- Joins an exoskeleton's right lift drive to the link that carries it. The left arm uses a mirror image.
- Datum: the lift axis, and the drive's inner face; heights toward the drive are positive. Angles count from forward, with +90° upward.
- Drive hub: face at 2.5, bore 18, six M4 threads and two 4 mm dowels on a 28 circle. A bearing's inner ring, 40 bore, rests on this part at the same height.
- Swivel pin: 10 mm, upright, square to the lift axis, at −23. The link's fork is 14.0 wide, with an 18 mm thrust washer at each jaw.
- Swing about that pin: −8 to 92°, ended by the fork's web, 10.25 from the pin.
- Two 6 mm stop pins at radius 34.2, at 68.7° and −138.7°. A cable foot of 12 × 9 at radius 33.8, −90°, whose lead enters from the side; its 2.2 mm screw is at the same radius, +90°.
- Torque: 26 N m rated, 35 peak.
- 300 a year, dusty.

Everything that the drive gives or takes passes through this piece, so I mill it in one from 7075.

An 80 mm flange, 4.5 thick, reaches out to the stop pins. Its middle rises to a 43 mm shoulder, which supports the bearing ring, and a 3 mm pilot centres it in the hub. The M4 heads are sunk 4.2 deep. The dowel holes have 0.02 play, so the bracket slides on and off.

On the back stands the swivel eye, 12.6 high. Washers and play fill the 14.0 fork. Its flanks are flat, so each end of the swing lands on a face.

The pin's set screw enters through a flank, away from the crown that the torque shears. I estimate 175 MPa at its hole at 26 N m; that is still to be tested. The notch for the cable foot is open at the rim, so the lead needn't be threaded through. Two curved pockets save weight.

The model, in FreeCAD:

```python
"""Pod bracket."""

import math
import FreeCAD as App
import Part
from FreeCAD import Vector

SWIVEL_RANGE = (-8, 92)
LIFT_RANGE = (-25, 135)
PIN_D = 10
WASHER = (10.2, 18, 1)
WASHER_SUNK = 0.55
SWIVEL_OFF, SWIVEL_EYE, SWIVEL_R, SWIVEL_WEB, EAR = 23, 12.6, 10, 10.25, (2.5, 8)  # the ear's flat lies so far off the pin
BEARING_Z = 2.5
ABUTMENT = (43, 50)
FLANGE_PCD = 28
PILOT_D = 18
DOWEL = 4
FLANGE_D = 80
FLANGE_Z = (-5, -0.5)
CHANNEL = (30, 38.4)
FLANGE_POCKET = (29, 16.4, 2.5)
STOP_PIN, STOP_MARGIN, BUFFER, STOP_TONGUE = (6, 10), 5, (8, 4.5), (32.6, 12)  # the rail's tongue: the radius of its tip, and half its angle
SPOOL_FOOT = (12, 9)
SPOOL_LEG = (0, 33.8)
PRINT_PLAY = 0.2
CLEARANCE = {2: 2.2, 2.5: 2.7, 3: 3.4, 4: 4.5, 5: 5.5}
LEAD_IN = 0.4
STOP_SEAT = STOP_PIN[0] - 0.03
DOWEL_SLIP = DOWEL + 0.02  # the bracket slides over the dowels that are tight in the hub

UP, DOWN = Vector(0, 0, 1), Vector(0, 0, -1)


def polar(r, angle, about=(0, 0)):
    return about[0] + r * math.cos(math.radians(angle)), about[1] + r * math.sin(math.radians(angle))


def level(spots, z):
    """The spots (x, y) as points at height z."""
    return [Vector(x, y, z) for x, y in spots]


def turned(profile):
    """The solid of revolution of (radius, z) corners."""
    corners = [Vector(r, 0, z) for r, z in profile]
    return Part.Face(Part.makePolygon(corners + corners[:1])).revolve(Vector(0, 0, 0), UP, 360)


def sink(part, spots, normal, profile):
    """Holes of (diameter, depth) steps at spots on a face that looks along normal."""
    tool = turned([(0, 0), *[(d / 2, -depth) for d, depth in profile], (0, -profile[-1][1])])
    turn = App.Rotation(UP, normal)
    return part.cut([tool.transformed(App.Placement(spot, turn).toMatrix()) for spot in spots])


def plain(d, depth):
    return [(d, 0), (d, depth)]


def counterbored(d, well, well_deep, depth):
    return [*plain(well, well_deep), (CLEARANCE[d], well_deep), (CLEARANCE[d], depth)]


def band(*circles):
    """The outline of a band round circles (x, z, radius), listed anticlockwise; a radius of 0 is a corner, and a negative one lies outside."""
    def point(r, angle, about):
        x, z = polar(r, angle, about)
        return Vector(x, 0, z)

    normals = []
    for (x0, z0, r0), (x1, z1, r1) in zip(circles, circles[1:] + circles[:1]):
        normals.append(math.degrees(math.atan2(z1 - z0, x1 - x0) - math.acos((r0 - r1) / math.hypot(x1 - x0, z1 - z0))))
    edges = []
    for k, (x, z, r) in enumerate(circles):
        turn, after = (normals[k] - normals[k - 1]) % (360 if r >= 0 else -360), circles[(k + 1) % len(circles)]
        if r:
            edges.append(Part.Arc(*[point(r, normals[k - 1] + turn * f, (x, z)) for f in (0, 0.5, 1)]).toShape())
        edges.append(Part.LineSegment(point(r, normals[k], (x, z)), point(after[2], normals[k], after[:2])).toShape())
    return Part.Face(Part.Wire(edges))


def arc_slot(r, start, end, width, z):
    """The face at height z of a slot with round ends along an arc about the origin."""
    half, middle = width / 2, (start + end) / 2
    first, last = polar(r, start), polar(r, end)
    arcs = [
        (polar(r + half, start), polar(r + half, middle), polar(r + half, end)),
        (polar(r + half, end), polar(half, end + 90, last), polar(r - half, end)),
        (polar(r - half, end), polar(r - half, middle), polar(r - half, start)),
        (polar(r - half, start), polar(half, start - 90, first), polar(r + half, start)),
    ]
    return Part.Face(Part.Wire([Part.Arc(*level(spots, z)).toShape() for spots in arcs]))


def swung(spot, angle, about=(0, 0)):
    """A point of a link after the link has turned by angle about a hinge."""
    turned_spot = App.Rotation(UP, angle).multVec(Vector(spot[0], spot[1], 0))
    return about[0] + turned_spot.x, about[1] + turned_spot.y


def eye_bore(part, spots, normal, high):
    """A pin's bore through an eye, with a recess for a thrust washer at each end."""
    nest, deep, mouth = WASHER[1] + 0.1, WASHER_SUNK, PIN_D + 2 * LEAD_IN
    half = [(nest, 0), (nest, deep), (mouth, deep), (PIN_D, deep + LEAD_IN)]
    return sink(part, spots, normal, [*half, *[(d, high - depth) for d, depth in half[::-1]]])


CHANNEL_R, MID_LIFT = sum(CHANNEL) / 2, sum(LIFT_RANGE) / 2 - 90  # the stop pins stand either side of where the pod points at the middle of the lift
STOP_SPREAD = (LIFT_RANGE[1] - LIFT_RANGE[0]) / 2 + STOP_MARGIN + STOP_TONGUE[1] + math.degrees(math.asin(BUFFER[0] / 2 / CHANNEL_R))
STOP_PINS = [polar(CHANNEL_R, MID_LIFT + side * STOP_SPREAD) for side in (1, -1)]
PORT = (0, -33.8)  # the spool's foot stands under the swivel, so that the lead's length hardly changes there
FLANGE_SCREWS = [polar(FLANGE_PCD / 2, 60 * k) for k in range(6)]
FLANGE_DOWELS = [(0, FLANGE_PCD / 2), (0, -FLANGE_PCD / 2)]
FLANGE_SEAT = FLANGE_Z[0] + 4.2
SWIVEL_SCREW = Vector(SWIVEL_WEB, 0, -SWIVEL_OFF)  # the set screw keeps out of the eye's crown, which the lift's torque shears


def bracket_profile():
    """(radius, z) of the flange, the bearing's shoulder and the pilot."""
    (low, high), pilot = FLANGE_Z, PILOT_D / 2 - 0.015
    return [(0, low), (FLANGE_D / 2, low), (FLANGE_D / 2, high), (ABUTMENT[0] / 2, high), (ABUTMENT[0] / 2, BEARING_Z - LEAD_IN), (ABUTMENT[0] / 2 - LEAD_IN, BEARING_Z),
            (pilot, BEARING_Z), (pilot, BEARING_Z + 3 - LEAD_IN), (pilot - LEAD_IN, BEARING_Z + 3), (0, BEARING_Z + 3)]


def make_pod_bracket():
    """. Z is the lift axis and X points forward; the swivel's eye stands on the back of the flange."""
    low, high = FLANGE_Z
    pin, turn = (0, -SWIVEL_OFF), SWIVEL_RANGE[1] - SWIVEL_RANGE[0]
    root, tip = (swung((-SWIVEL_WEB, -t), turn, pin) for t in EAR)  # the ear's flat meets the web at the far end of the range
    web = band((-SWIVEL_WEB, low, 0), (-SWIVEL_WEB, -SWIVEL_OFF + EAR[0], 0), (*pin, SWIVEL_R), (*root, 0), (*tip, 0), (SWIVEL_WEB, tip[1] + 1, 0), (SWIVEL_WEB, low, 0))
    web = web.translated(Vector(0, -SWIVEL_EYE / 2, 0)).extrude(Vector(0, SWIVEL_EYE, 0))
    bracket = turned(bracket_profile()).fuse(web).removeSplitter()

    # lightening, between the stop pins and the spool's foot
    for start, end in ((-56, 41), (96, 194)):
        pocket = arc_slot(FLANGE_POCKET[0], start, end, FLANGE_POCKET[1], low)
        bracket = bracket.cut(pocket.extrude(Vector(0, 0, FLANGE_POCKET[2])))

    bracket = sink(bracket, level(FLANGE_SCREWS, low), DOWN, counterbored(4, 7.4, FLANGE_SEAT - low, BEARING_Z - low))
    bracket = sink(bracket, level(FLANGE_DOWELS, BEARING_Z), UP, plain(DOWEL_SLIP, BEARING_Z - low))
    bracket = sink(bracket, level(STOP_PINS, high), UP, plain(STOP_SEAT, high - low))

    # notch for the spool's foot, open so that the lead goes in from the side
    wide, long = SPOOL_FOOT[0] + 2 * PRINT_PLAY, 2 * SPOOL_FOOT[1] + 2 * PRINT_PLAY
    corner = Vector(PORT[0] - wide / 2, PORT[1] - SPOOL_FOOT[1] / 2 - long / 2, low)
    bracket = bracket.cut(Part.makeBox(wide, long, high - low, corner))

    bracket = sink(bracket, level([SPOOL_LEG], high), UP, plain(2.4, high - low))
    bracket = eye_bore(bracket, [Vector(0, SWIVEL_EYE / 2, -SWIVEL_OFF)], Vector(0, 1, 0), SWIVEL_EYE)
    bracket = sink(bracket, [SWIVEL_SCREW], Vector(1, 0, 0), plain(4, SWIVEL_WEB))  # M4
    return bracket.removeSplitter()


result = make_pod_bracket()
Part.show(result)
```
